A guard round a robot has one post that carries its door. It stands inside the folded end panel of a cabinet. Heights are from the post's foot.

- It rests on the panel's lower flange. At 353 and 753 mm, M6 screws come through a 5 mm side flange into it.
- At 1903 mm a top rail, 50 mm high, lies on it and is held by one M6 screw from above.
- Three door hinges, at 160, 997 and 1838 mm, each with two M6 screws 25 mm apart. Their height must be adjustable on site.
- From 1063 mm up, the edge of a 6 mm clear pane is held in its side, lapping 7 mm.
- The hung leaf weighs about 14 kg, with its middle 350 mm out; the second leaf, as heavy, is hinged to its outer edge, 700 mm out, and rolls on a castor at the far end.
- 60 a year, without welding.

A slotted profile answers most of this list before any machining. I use 25 x 25 mm section in 6063-T6 with a slot in each face. The slot's mouth is 6.5 mm wide and takes both the 6 mm pane and the M6 slot nuts. It is 7.9 mm deep, so the pane's 7 mm lap fits.

Hinges and side screws hold on nuts that slide in the slots. They need no holes, and the door's height is set by moving them.

The work left is to saw the bar to 1903 mm and tap the core hole at the upper end M6, 18 mm deep, for the rail's screw. The foot simply stands on the flange.

The hung leaf's weight makes 14 × 9.81 × 0.35 = 48 N m. The castor bears about half of the second leaf, and the other half makes 7 × 9.81 × 0.7 = 48 N m more. Between the outer hinges, 1678 mm apart, these 96 N m are a pull of only 57 N, so the small section is enough with the cabinet holding its lower half.

The model, in FreeCAD:

```python
"""Hinge post."""

import FreeCAD as App
import Part
from FreeCAD import Vector

PANEL = 5
PANEL_BOTTOM = 42
BAR = 25
GUARD_TOP = 2000
Z = Vector(0, 0, 1)

SLOT_SHAPE = [(3.25, 12.5), (3.25, 10.3), (7.1, 10.3), (7.1, 8.8), (2.9, 4.6), (-2.9, 4.6), (-7.1, 8.8), (-7.1, 10.3), (-3.25, 10.3), (-3.25, 12.5)]
CORE_HOLE = 5  # takes an M6 tap

edge = BAR / 2 - 1
side = [(edge, BAR / 2)] + SLOT_SHAPE + [(-edge, BAR / 2)]
points = []
for angle in (0, 90, 180, 270):
    turn = App.Rotation(Z, angle)
    points += [turn.multVec(Vector(u, v, 0)) for u, v in side]

RAIL_UNDER = GUARD_TOP - 2 * BAR
long = RAIL_UNDER - PANEL_BOTTOM - PANEL
END_THREAD = 18

outline = Part.makePolygon(points + points[:1])
bar = Part.Face(outline).extrude(Vector(0, 0, long))
bar = bar.cut(Part.makeCylinder(CORE_HOLE / 2, long))
bar = bar.cut(Part.makeCylinder(6 / 2, END_THREAD, Vector(0, 0, long - END_THREAD)))

result = bar
Part.show(result)
```
